We need a shelf for the electronics of an unmanned aircraft, 60 a year. It spans 324 mm between two upright 4 mm plywood frames, each with two slots for tabs 40 mm wide, centred 75 mm either side of the middle. Switches and sockets in the hull's flank leave 320 mm of width.

Positions are x from the rear frame's face, then y from the middle. M3 fixings:
- flight controller 27 and 129, y 5
- radio 182 and 274, y -85
- fuse 192 and 274, y 35
- relay 197 and 269, y -18
- contactor 192 and 264, y 112
- circuit board 13.5 and 150.5, y -135.5 and -54.5
- bus cover 28 and 132, y 48.5

M4 insulators: 28 and 132, y 85 and 128. A 6 mm cable drops through at 163, y 0. Everything together weighs about 1.2 kg and sees 3 g. It is dry inside, and every gram counts.

The load is small: 1.2 kg at 3 g is 35 N. Stiffness, insulation and low mass matter more than strength, so I take 4 mm birch plywood. It also bonds straight to the plywood frames, and the laser cuts every hole in one setting.

The plate is 324 x 300 mm. Two tabs at each end, 40 mm wide and as long as the frames are thick, set its height and place before the glue goes on.

Even if holes took half the width, bending would be about 35 x 324 / 8 / 400 = 3.5 MPa. That leaves room to lighten it: eight round windows of 30 to 64 mm save nearly 40 g. Fixing holes are 3.4 mm for M3 and 4.5 mm for M4, which gives play for units that vary a little. The cable gets a 24 mm hole, wide enough to pass a connector. The sheet is varnished except where it is glued, as bare plywood takes up moisture from the air.

The part in OpenSCAD (millimetres):

```openscad
// Avionics tray.
//
// x is measured from the aircraft's origin: the rear frame's face, from which the brief counts, lies at x = 172. z = 0 is the middle of the sheet.

$fn = 96;

NOSE_SEAM_X = 500;
PLY = 4;
TANK_FRAMES_X = [-227, 170];
FRONT_FRAME_X = NOSE_SEAM_X - PLY / 2;
TRAY_HALF = 150;
TAB = 40;
TAB_Y = 75;
BOARD = [146, 90, 1.6];
BOARD_AT = [254, -95];
BOARD_HOLE_IN = 4.5;
BUS_X = 252;
BUS_Y = [85, 128];
BUS_PITCH = 26;
BUS_COVER = [132, 104, 42];
BUS_COVER_FEET = [-52, 52];
// x, y, diameter
TRAY_HOLE = [335, 0, 24];
TRAY_WINDOWS = [
    [220, -95, 56], [290, -95, 56], [250, 5, 36], [252, 106, 64],
    [400, -85, 48], [400, 112, 44], [470, -90, 30], [470, 5, 30],
];
// x, y, length, width, height of what is screwed to the avionics tray
UNITS = [
    [250, 5, 90, 50, 30],    // Flight controller
    [400, -85, 80, 56, 22],  // Data radio
    [405, 35, 70, 30, 26],   // Main fuse
    [400, 112, 60, 60, 62],  // Contactor
    [405, -18, 60, 36, 36],  // Drive relay
];
EAR = 6;
eps = 0.1;

function corners(x, y) = [[x, y], [-x, y], [-x, -y], [x, -y]];

BOARD_HOLES = corners(BOARD[0] / 2 - BOARD_HOLE_IN, BOARD[1] / 2 - BOARD_HOLE_IN);
INSULATORS = [for (y = BUS_Y, k = [-1, 1]) [BUS_X + k * 2 * BUS_PITCH, y]];

function ears(unit) = [for (k = [-1, 1]) [unit[0] + k * (unit[2] / 2 + EAR), unit[1]]];

TRAY_EARS = [for (unit = UNITS, p = ears(unit)) p];
BUS_MIDDLE = (BUS_Y[0] + BUS_Y[1]) / 2;
COVER_EARS = [for (x = BUS_COVER_FEET) [BUS_X + x, BUS_MIDDLE - BUS_COVER[1] / 2 - EAR]];
FRONT_BOARD_HOLES = [for (p = BOARD_HOLES) BOARD_AT + p];

back = TANK_FRAMES_X[1] + PLY / 2;
front = FRONT_FRAME_X - PLY / 2;

module holes(d, places) {
    for (p = places)
        translate([p[0], p[1], -PLY / 2 - eps])
            cylinder(d = d, h = PLY + 2 * eps);
}

module blank() {
    translate([back, -TRAY_HALF])
        square([front - back, 2 * TRAY_HALF]);
    for (y = [TAB_Y, -TAB_Y])
        translate([back - PLY, y - TAB / 2])
            square([front - back + 2 * PLY, TAB]);
}

difference() {
    linear_extrude(height = PLY, center = true)
        blank();
    holes(3.4, concat(TRAY_EARS, COVER_EARS, FRONT_BOARD_HOLES));
    holes(4.5, INSULATORS);
    for (w = concat([TRAY_HOLE], TRAY_WINDOWS))
        holes(w[2], [w]);
}
```
